This is the foot of a desk-mounted arm that carries a 9 kg screen. Heights are from the desktop, plan positions from the arm's vertical swivel axis. The arm turns on it through a plastic sleeve whose lower face is at 41 mm; the sleeve's bore is 34 mm there, narrows by 0.55° a side and is 35.5 mm long, and a 4 mm nylon brake tip reaches in at 59 mm. A steel bracket, 74 mm wide and 6.35 mm thick, lies underneath with its top at 10.7 mm and leaves 36 mm behind the axis; three M6 screws hold it, 19 mm to the front and to both sides. Alternatively an M8 coach bolt with a 20 mm head and 8.4 mm square neck goes down the axis. A 1 mm pad lies beneath, and a blank 27.6 mm wide, its top at 9.8 mm, closes the nose, held by a 3.5 mm tapping screw 52 mm ahead. The screen's 88 N acts up to 540 mm out; the clamp pulls with 2 kN, 3 mm behind the axis. Yearly need: 200,000.

The load tips the foot with up to 48 N m, so I carry the nose 73 mm forward. That leaves 76 mm to the clamp's line, and a screen in front needs only 88 × 467 / 76 = 540 N of clamping. At 200,000 a year a hollow foot with bosses and ribs is a pressure die casting, A380 with 3 mm walls, painted.

The spigot is milled to the sleeve's taper with 0.1 mm of play a side, and has a 5 mm wide groove, 1 mm deep, for the brake tip. It is a cup, so the coach bolt's head drops inside on to a 4 mm floor with an 8.8 mm square hole. At the groove about 3 mm of wall is left, and 48,000 N mm / 1,800 mm³ gives 27 MPa.

Three ribbed bosses take the M6 threads, which start 4 mm up, behind a clearance bore. Notches at rear and nose let in the bracket and the blank.

CAD program (FreeCAD, mm):

```python
"""Base."""

import FreeCAD as App
import Part
from FreeCAD import Vector
from math import radians, sqrt, tan

DRAFT = 1.5
STOCK = 0.5  # left on cast seats for the cutter
PILOT = (3.1, 8.2)
PAD_T, BASE_WALL = 1, 3
BASE_NOSE, BASE_REAR, BASE_HALF, BASE_CORNER = -73, 36, 47, (-67, 39)
BASE_CROWN = [(-76, 13), (-54, 20.5), (-28, 23.5), (5, 22), (38, 19.5)]
BOSS_R, BOSS_TOP = 22.5, 41
PORT_HALF, PORT_TOP, PORT_SCREW, PORT_TAB = 14, 10, -52, (7.8, 9.8)
BASE_SCREWS = [(0, 19), (-19, 0), (0, -19)]
BASE_LEAD = 4
BASE_TAP = (15.5, 18)
BASE_SWIVEL = (37, 36, 17)
SLEEVE_WALL = 1.5
SLEEVE_FLANGE = 1
SLEEVE_PLAY = 0.1
SEAT_TAPER = 0.55
GROOVE_W = 5
GROOVE_DEEP = 1
CLAMP_HALF = 37
CLAMP_TOP = 10.7
GROMMET_NECK = 8.8
GROMMET_FLOOR = 4


def slope(angle):
    return tan(radians(angle))


def turned(*corners):
    """A solid of revolution about z through corners (r, z)."""
    points = [Vector(r, 0, z) for r, z in corners]
    face = Part.Face(Part.makePolygon(points + points[:1]))
    return face.revolve(Vector(0, 0, 0), Vector(0, 0, 1), 360)


def taper(radius, z0, z1, draft=DRAFT):
    """A drafted round that has this radius at z0 and narrows toward z1."""
    return turned((0, z0), (radius, z0), (radius - abs(z1 - z0) * slope(draft), z1), (0, z1))


def rib(start, end, width, z0, z1):
    """A drafted rib that has this width at its free edge z0."""
    origin = Vector(start[0], start[1], 0)
    way = Vector(end[0], end[1], 0) - origin
    across = Vector(-way.y, way.x, 0).normalize()
    root = width / 2 + abs(z1 - z0) * slope(DRAFT)
    corners = [(-width / 2, z0), (width / 2, z0), (root, z1), (-root, z1)]
    points = [origin + across * s + Vector(0, 0, z) for s, z in corners]
    return Part.Face(Part.makePolygon(points + points[:1])).extrude(way)


def outline(z, points, centres):
    """A closed wire at height z; a line leaves each point, or an arc if it has a centre."""
    lift = Vector(0, 0, z)
    edges = []
    for start, end, centre in zip(points, points[1:] + points[:1], centres):
        if centre is None:
            curve = Part.LineSegment(start + lift, end + lift)
        else:
            out = (start - centre) + (end - centre)
            middle = centre + out.normalize() * (start - centre).Length
            curve = Part.Arc(start + lift, middle + lift, end + lift)
        edges.append(curve.toShape())
    return Part.Wire(edges)


def socket_r(swivel, z, lean=SEAT_TAPER):
    """Socket, sleeve and spigot share one slight taper; z counts from the socket's mouth."""
    return swivel[0] / 2 - z * slope(lean)


def spigot_r(swivel, z):
    """z counts from the shoulder."""
    return socket_r(swivel, z - SLEEVE_FLANGE) - SLEEVE_WALL - SLEEVE_PLAY


def groove(swivel):
    """The brake screw's groove: the height of its lower edge, and its radius."""
    start = SLEEVE_FLANGE + swivel[2] - GROOVE_W / 2
    return start, round(spigot_r(swivel, start) - GROOVE_DEEP, 1)


def cast_spigot(swivel):
    return taper(spigot_r(swivel, 0) + 0.6, 0, swivel[1], 1)


def spigot_cut(swivel):
    """What the cutters take from a cast spigot: shoulder, seat, retaining groove and lead-in."""
    (z, r), top, seat = groove(swivel), swivel[1], lambda z: (spigot_r(swivel, z), z)
    return turned(
        seat(0), (25, 0), (25, top), (spigot_r(swivel, top) - 0.8, top), seat(top - 0.8),
        seat(z + GROOVE_W), (r, z + GROOVE_W), (r, z), seat(z),
    )


def base_plan(z, inset=0, lean=0):
    """The foot's outline at height z, where the draft has drawn it in by lean."""
    x, y = BASE_CORNER[0] + inset, BASE_CORNER[1] - inset
    nose, rear, half, corner_r = BASE_NOSE + inset, BASE_REAR - inset, BASE_HALF - inset, 6 - inset

    # long arcs of the side and the nose
    side_r = (x**2 + (half - y) ** 2) / (2 * (half - y))
    nose_r = (y**2 + (x - nose) ** 2) / (2 * (x - nose))
    side, front = Vector(0, half - side_r, 0), Vector(nose + nose_r, 0, 0)

    # centre of the round between them, and where it meets each arc
    way = front - side
    unit = Vector(way).normalize()
    along = (way.Length**2 + (side_r - corner_r) ** 2 - (nose_r - corner_r) ** 2) / (2 * way.Length)
    across = sqrt((side_r - corner_r) ** 2 - along**2)
    corner = side + unit * along + Vector(-unit.y, unit.x, 0) * across
    a = side + (corner - side).normalize() * (side_r - lean)
    b = front + (corner - front).normalize() * (nose_r - lean)

    def opposite(v):
        return Vector(v.x, -v.y, 0)

    rear_corner = Vector(rear - corner_r, half - corner_r, 0)
    points = [
        Vector(0, lean - half, 0),
        Vector(rear - corner_r, lean - half, 0),
        Vector(rear - lean, corner_r - half, 0),
        Vector(rear - lean, half - corner_r, 0),
        Vector(rear - corner_r, half - lean, 0),
        Vector(0, half - lean, 0),
        a,
        b,
        opposite(b),
        opposite(a),
    ]
    centres = [
        None, opposite(rear_corner), None, rear_corner, None,
        side, corner, front, opposite(corner), opposite(side),
    ]
    return outline(z, points, centres)


def base_foot(inset=0):
    crown = [Vector(x, 50, z - inset) for x, z in BASE_CROWN]
    curve = Part.BSplineCurve()
    curve.interpolate(crown)
    frame = Part.makePolygon(
        [crown[-1], Vector(crown[-1].x, 50, 0), Vector(crown[0].x, 50, 0), crown[0]]
    )
    profile = Part.Wire([curve.toShape()] + frame.Edges)
    under_crown = Part.Face(profile).extrude(Vector(0, -100, 0))

    plans = [base_plan(PAD_T, inset), base_plan(PAD_T + 26, inset, 26 * slope(2))]
    foot = Part.makeLoft(plans, True, True).common(under_crown)
    top = max(foot.Faces, key=lambda face: face.CenterOfMass.z)
    return foot.makeFillet(2.2 - inset / 3, top.Edges)


def base_notches():
    """For the clamp bracket at the rear and the port blank in the nose."""
    return [
        rib((BASE_REAR - 5, 0), (BASE_REAR + 4, 0), 2 * CLAMP_HALF + 1, CLAMP_TOP, 0),
        rib((BASE_NOSE - 4, 0), (BASE_NOSE + 6, 0), 2 * PORT_HALF, PORT_TOP, 0),
    ]


def neck_plan(z, lean=0):
    """The square neck's rounded outline at height z, where the draft has widened it by lean."""
    half, flat = GROMMET_NECK / 2 + lean, GROMMET_NECK / 2 - 0.6
    points, centres = [], []
    for x, y in [(1, 0), (0, 1), (-1, 0), (0, -1)]:
        points += [
            Vector(x * half + y * flat, y * half - x * flat, 0),
            Vector(x * half - y * flat, y * half + x * flat, 0),
        ]
        centres += [None, Vector((x - y) * flat, (x + y) * flat, 0)]
    return outline(z, points, centres)


def grommet_seat():
    """The spigot is a cup, whose floor takes the coach bolt's head and square neck."""
    bore, top = spigot_r(BASE_SWIVEL, 0) - 3.7, BOSS_TOP + BASE_SWIVEL[1]
    cup = turned((0, BOSS_TOP), (bore - 0.9, BOSS_TOP), (bore, top), (0, top))
    floor = min(cup.Faces, key=lambda face: face.CenterOfMass.z)
    cup = cup.makeFillet(1.5, floor.Edges)
    plans = [neck_plan(BOSS_TOP - GROMMET_FLOOR), neck_plan(BOSS_TOP, GROMMET_FLOOR * slope(3))]
    neck = Part.makeLoft(plans, True, True)
    return cup.fuse(neck)


def blind_hole(d, depth, drill=None, drill_depth=None):
    """A drilled hole along +z with its point; a tapped one has the thread's diameter to depth."""
    r, end = (drill or d) / 2, drill_depth or depth
    step = [(r, depth), (r, end)] if drill else []
    return turned((0, 0), (d / 2, 0), (d / 2, depth), *step, (0, end + r * slope(31)))


machined = True

shoulder, ring = BOSS_TOP + STOCK, BOSS_R + 3.5

room = base_foot(BASE_WALL).cut(taper(ring + 0.5, 25, CLAMP_TOP))
for side in (1, -1):
    room = room.cut(rib((-75, side * 22), (-36, side * 14), 2.2, PAD_T, 25))
    room = room.cut(rib((-36, side * 14), (-20, side * 10), 2.2, CLAMP_TOP, 25))
    room = room.cut(rib((15, side * 17), (40, side * 26), 2.2, CLAMP_TOP, 25))
room = room.cut(rib((-36, -50), (-36, 50), 2.6, PAD_T, 25))
room = room.cut(rib((0, -50), (0, 50), 3.2, CLAMP_TOP, 25))
room = room.cut(taper(3.9, 25, PORT_TAB[1], 1).translated(Vector(PORT_SCREW, 0, 0)))
hollow = turned(
    (0, PAD_T), (ring - 2.5, PAD_T), (ring - 3.2, 22),
    (BOSS_R - 3, BOSS_TOP - GROMMET_FLOOR), (0, BOSS_TOP - GROMMET_FLOOR),
)
ceiling = max(hollow.Faces, key=lambda face: face.CenterOfMass.z)
room = room.fuse(hollow.makeFillet(2, ceiling.Edges))
for x, y in BASE_SCREWS:
    core = turned((0, 0), (3.5, 0), (3.25, BASE_LEAD), (2.25, BASE_LEAD), (1.85, 24), (0, 24))
    room = room.cut(taper(5.7, BOSS_TOP, CLAMP_TOP, 1).translated(Vector(x, y, 0)))
    room = room.cut(rib((x, y), (1.4 * x, 1.4 * y), 9, CLAMP_TOP, BOSS_TOP))
    room = room.fuse(core.translated(Vector(x, y, CLAMP_TOP)))

base = base_foot().fuse(turned((0, 15), (ring + 1.3, 15), (BOSS_R, shoulder), (0, shoulder)))
around_boss = App.BoundBox(-30, -30, 16, 30, 30, 30)
base = base.makeFillet(6, [edge for edge in base.Edges if around_boss.isInside(edge.BoundBox)])
base = base.fuse(cast_spigot(BASE_SWIVEL).translated(Vector(0, 0, BOSS_TOP)))
base = base.cut(room)
for notch in base_notches():
    base = base.cut(notch)
base = base.cut(grommet_seat())
if machined:
    base = base.cut(spigot_cut(BASE_SWIVEL).translated(Vector(0, 0, BOSS_TOP)))
    for x, y in BASE_SCREWS:
        hole = blind_hole(6, BASE_TAP[0], 5, BASE_TAP[1])
        base = base.cut(hole.translated(Vector(x, y, CLAMP_TOP)))
    base = base.cut(blind_hole(*PILOT).translated(Vector(PORT_SCREW, 0, PORT_TAB[1])))

result = base.removeSplitter()
Part.show(result)
```
